A 48 V forklift's power electronics shed up to about 400 W and are mounted as one panel on an 80 mm thick, 418 kg steel wall, 816 wide, free from 480 to 955 mm above the floor. Each unit has a 4 mm foot and two M5 x 10 screws, one above the other; from the wall's middle and the floor, their centres and pitches are: drive controller (290, 805) 230, pump controller (−290, 805) 230, steering controller (−315, 580) 150, converter (−168, 835) 170, contactor (168, 690) 120, main fuse (168, 855) 130, branch fuses (300, 540) 90, sounder (−185, 540) 90. Two cable clamps need one M5 each at (±50, 620), and the wall has M8 threads at ±384, heights 510 and 920; 400 a year.

The wall is the heat sink. Its 418 kg of steel warms by only about 7.5 K in an hour at 400 W (1,440 kJ / 192 kJ/K). The plate has to spread heat from small feet over that wall, so it is aluminium, 5052-H32.

Four corner screws alone do not keep so wide a sheet tight against the wall. Half a millimetre of air behind its 0.36 m² would leave it about 21 K hotter than the wall at 400 W (400 x 0.0005 / (0.026 x 0.36)). So its back gets 1 mm of heat-conducting paste, 1 W/(m K) or better, before it is screwed on; that costs only about 1 K (400 x 0.001 / (1 x 0.36)).

Eight millimetres is set by the screws: 10 mm less a 4 mm foot leaves 6 mm in the plate, so no screw touches the wall and lifts the plate off it.

The plate is 790 x 455, from 485 to 940 mm high. That leaves 13 mm at each side for lowering the wired panel into place. Four 9 mm holes near the corners take the M8 screws.

The outline is laser-cut from sheet, then the holes are drilled and eighteen M5 threads tapped in a jig. It stays unpainted, since paint would hinder the heat. All units are fitted on the bench, then the back gets its paste, and the panel goes in as one piece, held just clear of the wall until it is down, so that the paste isn't wiped off.

The model, in FreeCAD:

```python
"""Heat plate, drawn lying down: x runs to the right from the wall's middle as one faces the plate, y up from the floor, and z = 0 lies on the wall."""

import FreeCAD as App
import Part
from FreeCAD import Vector

HANDS = (-1, 1)  # the signs of a pair: left and right, or below and above


def corners(u, v, centre=(0, 0)):
    return [(centre[0] + a * u, centre[1] + b * v) for a in HANDS for b in HANDS]


CLEAR = {3: 3.4, 4: 4.5, 5: 5.5, 6: 6.6, 8: 9, 10: 11, 12: 13.5, 14: 15.5, 16: 17.5, 20: 22}
HEAT_PLATE, HEAT_PLATE_HALF, HEAT_PLATE_Z, HEAT_PLATE_SCREWS = 8, 395, (485, 940), corners(384, 205, (0, 715))
POWER_UNITS = {"Traction controller": ((290, 805), 165, 210, 75), "Pump controller": ((-290, 805), 165, 210, 75), "Steering controller": ((-315, 580), 110, 130, 50),  # centre, width, height, depth; none sits in the middle, as the drive motor stands before it
               "Converter": ((-168, 835), 70, 150, 55), "Contactor": ((168, 690), 70, 100, 70), "Main fuse": ((168, 855), 60, 110, 40), "Branch fuses": ((300, 540), 130, 70, 40),
               "Sounder": ((-185, 540), 80, 70, 45)}
LINK_CLAMPS = [(-50, 620), (50, 620)]
EAR = 10  # a unit's screws stand this far beyond its upper and lower edge


def panel(u0, u1, v0, v1, thickness, radius):
    """A plate with rounded corners."""
    box = Part.makeBox(u1 - u0, v1 - v0, thickness, Vector(u0, v0, 0))
    return box.makeFillet(radius, [e for e in box.Edges if e.BoundBox.ZLength > thickness / 2])


def bosses(points, d, height):
    """Cylinders that stand on the plane z = 0."""
    return [Part.makeCylinder(d / 2, height, Vector(x, y, 0)) for x, y in points]


def drill(shape, points, d, depth):
    return shape.cut(bosses(points, d, depth))


def ears(at, high):
    return [(at[0], at[1] + s * (high / 2 + EAR)) for s in HANDS]


plate = panel(-HEAT_PLATE_HALF, HEAT_PLATE_HALF, *HEAT_PLATE_Z, HEAT_PLATE, 8)  # its back gets 1 mm of heat-conducting paste
plate = drill(plate, LINK_CLAMPS, 5, HEAT_PLATE)
plate = drill(plate, HEAT_PLATE_SCREWS, CLEAR[8], HEAT_PLATE)
plate = drill(plate, [point for at, _, high, _ in POWER_UNITS.values() for point in ears(at, high)], 5, HEAT_PLATE)

result = plate
Part.show(result)
```
